- Job: ties a floor-standing bath mixer to the floor. The installer screws it down with four 6 mm screws, heads about 12 mm across.
- Datum: centre of its underside, on the finished floor.
- Below: a 60 mm floor opening. Two hoses pass through, each ending in a nut 27.7 mm across its corners.
- Above: a flange, 104 mm across and 7 mm thick, held by three M8 × 16 bolts with 1.6 mm washers on an 86 mm circle. Three M8 levelling screws press on the plate midway between the bolts.
- Around it: a cover of 142 mm inside diameter.
- Load: 150 N sideways, 1075 mm up.
- Damp floor, splashes and cleaning agents.
- 10,000 a year.

The plate has to hold bolts from above without letting them touch the floor. With flange and washer in between, an M8 × 16 bolt reaches 16 − 7 − 1.6 = 7.4 mm into it. At 8 mm thick, one thread diameter, the plate takes the bolt in a plain tapped hole and needs no nuts underneath.

Stainless steel 304 suits the wet floor and bears the levelling screws' points. The blank is laser-cut, then drilled and tapped in a jig.

The middle hole is 56 mm, so both hose nuts fit through side by side (55.4 mm). The floor screws go on a 120 mm circle: their heads clear the flange by 2 mm, so the plate can be screwed down with the mixer already on it. The load makes 161 N·m. Even if the farthest screw held alone, 129 mm from the tipping edge, it would pull 1.25 kN. The outside is 138 mm, 2 mm clear of the cover all round.

CAD program (FreeCAD, mm):

```python
"""Floor plate."""

import math

import FreeCAD as App
import Part
from FreeCAD import Vector

PLATE_D, PLATE_H, PLATE_HOLE = 138, 8, 56
ANCHOR_PCD, ANCHOR_HOLE, ANCHORS = 120, 7, 4  # for the installer's 6 mm floor screws
BOLT_PCD = 86
BOLT_D = 8
BOLTS = 3


def hole_circle(pcd, diameter, count, start=0):
    holes = []
    for i in range(count):
        angle = math.radians(start + i * 360 / count)
        pos = Vector(pcd / 2 * math.cos(angle), pcd / 2 * math.sin(angle), -1)
        holes.append(Part.makeCylinder(diameter / 2, PLATE_H + 2, pos))
    return holes


plate = Part.makeCylinder(PLATE_D / 2, PLATE_H)
plate = plate.cut(Part.makeCylinder(PLATE_HOLE / 2, PLATE_H + 2, Vector(0, 0, -1)))

for hole in hole_circle(BOLT_PCD, BOLT_D, BOLTS):
    plate = plate.cut(hole)

for hole in hole_circle(ANCHOR_PCD, ANCHOR_HOLE, ANCHORS, 180 / ANCHORS):
    plate = plate.cut(hole)

result = plate
Part.show(result)
```
